This part fixes a spray cannon's sealed pan drive to a 3 mm steel support and must hold when someone pulls the barrel with 500 N, 269 mm above that support. Measured up from the support, the drive's 102 mm flange sits at 14.5 mm and is held by four M4 screws from below on a 93.5 mm circle, its 85 mm body hangs down through an 88 mm hole in the support, four M6 screws come up through the support on a 110 mm square, and the turning drum above starts at 45. It is sprayed with disinfectant and washed; 1,000 are needed a year.

The pull tips the base with 500 × 0.269 = 135 N m. On a 110 mm square, two M6 screws share that at about 610 N each, so a compact plate is enough. I mill it from 6061-T6 in two set-ups, as the seats lie on both faces.

It is 150 mm square and 25 thick, with corners of 35 mm radius and a chamfered top edge that is kind to hands and hoses.

From above, a recess of 102.2 mm, 10.5 deep, centres the drive, so that its four screws only clamp. They pass through a 5 mm ledge. Under the ledge a 108 mm pocket hides their heads above the support. An 86 mm bore lets the drive's body through.

The M6 threads are blind, 14.5 mm deep, so no water runs down them.

The model, in CadQuery:

```python
"""Pan base."""

from math import radians, tan
import cadquery as cq

BASE_W, BASE_H, BASE_R, BASE_BOLTS, BASE_RECESS, BASE_LEDGE = 150, 25, 35, 55, 10.5, 5
CAN_D = 102
CAN_BOLT_R = 46.75
THREAD_D, THREAD_PITCH, THREAD_DEPTH = 6, 1, 14.5
SCREW_HOLE_D = 4.5

BASE_HOLES = [(x, y) for x in (-BASE_BOLTS, BASE_BOLTS) for y in (-BASE_BOLTS, BASE_BOLTS)]
BASE_SEAT, BASE_POCKET_D, BASE_BORE = BASE_H - BASE_RECESS, 108, 86

# a blind thread has its core hole and the drill's point under it
core = (THREAD_D - THREAD_PITCH) / 2
core_depth = THREAD_DEPTH + 3 * THREAD_PITCH
thread = (
    cq.Workplane("XZ")
    .polyline([
        (0, 0),
        (THREAD_D / 2, 0),
        (THREAD_D / 2, THREAD_DEPTH),
        (core, THREAD_DEPTH),
        (core, core_depth),
        (0, core_depth + core / tan(radians(59))),
    ])
    .close()
    .revolve(360, (0, 0, 0), (0, 1, 0))
)
threads = cq.Workplane("XY").pushPoints(BASE_HOLES).eachpoint(lambda loc: thread.val().moved(loc))

pocket = cq.Workplane("XY").circle(BASE_POCKET_D / 2).extrude(BASE_SEAT - BASE_LEDGE)
bore = cq.Workplane("XY").circle(BASE_BORE / 2).extrude(BASE_H)
recess = cq.Workplane("XY").workplane(offset=BASE_SEAT).circle((CAN_D + 0.2) / 2).extrude(BASE_RECESS)
screw_holes = (
    cq.Workplane("XY")
    .workplane(offset=BASE_SEAT - BASE_LEDGE)
    .polarArray(CAN_BOLT_R, 0, 360, 4)
    .circle(SCREW_HOLE_D / 2)
    .extrude(BASE_LEDGE)
)

base = (
    cq.Workplane("XY")
    .rect(BASE_W, BASE_W)
    .extrude(BASE_H)
    .edges("|Z")
    .fillet(BASE_R)
    .faces(">Z")
    .edges()
    .chamfer(2)
    .cut(pocket)
    .cut(bore)
    .cut(recess)
    .cut(threads)
    .cut(screw_holes)
)

result = base
```
